The plastic top cover of a driverless truck is held by four M6 x 25 screws, which must sit sunk in its sloping edge. Each screw goes into a 6.35 mm steel lug under the cover and is square to it. The cover is 3 mm ABS; on the screw's axis its outer face lies 33.7 mm above the lug and slopes down outward at 45°, and just inward it rounds over into the roof, 40 to 48 mm above the lug. It has a 28.2 mm hole there. The piece fills that hole, takes an 18 x 1.6 mm washer under the screw's head, and passes up to 2 kN of clamping force to the lug, so that the thin cover isn't squeezed. It lives indoors and is seen by customers; 800 are wanted a year.

This is a small well that stands on the lug, with its mouth in a 45° slope. At 800 a year a mould would take long to pay back, so I have it sintered in PA12 and dyed. The process needs no draft and no tool for the slanted mouth.

The outside is 28 mm, which leaves 0.1 mm all round for glue in the cover's hole. The floor is 17 mm thick: with the 1.6 mm washer, a 25 mm screw then reaches 6.4 mm into the lug, its full thickness. The clamping force goes straight down through the floor. Under the washer 2 kN gives about 9 MPa, which nylon bears.

Above the floor the bore is 22 mm, wide enough for washer and driver, with 3 mm walls. The mouth is cut at 45° and stands 1.5 mm above the cover's face on the axis, so that it hides the hole's edge. The well comes in two heights, 400 a year of each; sintering needs no tool for the second shape. At the two screws where the roof lies 48 mm above the lug, the slanted mouth runs on up to 49 mm. A level cut at 44 mm would leave the rim there up to 2.5 mm below the cover's face, and the hole's edge would show. At the two where the roof lies 40 mm above the lug, the full mouth would stand 9 mm proud of it, so there the level cut at 44 mm takes off the high side. The program builds the tall well, and with HIGH_ROOF set to False the low one.

The model, in build123d:

```python
"""Screw cup. A well in the top cover's bevel for one of its screws; +y is outward."""

from build123d import *

def grid(us, vs):
    return [(u, v) for u in us for v in vs]


T6 = 6.35
CLEAR = {3: 3.4, 4: 4.5, 5: 5.5, 6: 6.6, 8: 9, 10: 11, 12: 13.5, 16: 17.5}
LID_BEVEL = [(-110, -280, 522, 622, 190), (90, -80, 322, 422, 45)]
CUPS, CUP_D, CUP_FLOOR = grid((22, 372), (-372, 372)), 28, 17
HIGH_ROOF = True  # the well for the screws at x = 372; False builds the one for x = 22, where the roof is lower


def level(z):
    return Plane.XY.offset(z)


def outline(points, plane=Plane.XY):
    """A face through the corners (u, v) or (u, v, radius)."""
    if sum(a[0] * b[1] - b[0] * a[1] for a, b in zip(points, [*points[1:], points[0]])) < 0:
        points = points[::-1]
    with BuildSketch(plane) as sketch:
        Polygon(*[p[:2] for p in points], align=None)
        for p in points:
            if len(p) > 2 and p[2]:
                fillet(sketch.sketch_local.vertices().sort_by_distance((*p[:2], 0))[0], p[2])
    return sketch.sketch


def turned(points):
    """The half section (radius, z) of a round piece."""
    return outline(points, Plane.XZ)


rim = LID_BEVEL[0][0] + LID_BEVEL[0][2] - abs(CUPS[0][1]) + 1.5 - T6
with BuildPart() as cup:
    revolve(turned([(CLEAR[6] / 2, 0), (CUP_D / 2, 0), (CUP_D / 2, 70), (CUP_D / 2 - 3, 70), (CUP_D / 2 - 3, CUP_FLOOR), (CLEAR[6] / 2, CUP_FLOOR)]), Axis.Z)
    split(bisect_by=Plane((0, 0, rim), z_dir=(0, 1, 1)), keep=Keep.BOTTOM)
    if not HIGH_ROOF:
        split(bisect_by=level(rim + 9), keep=Keep.BOTTOM)

result = cup.part
```
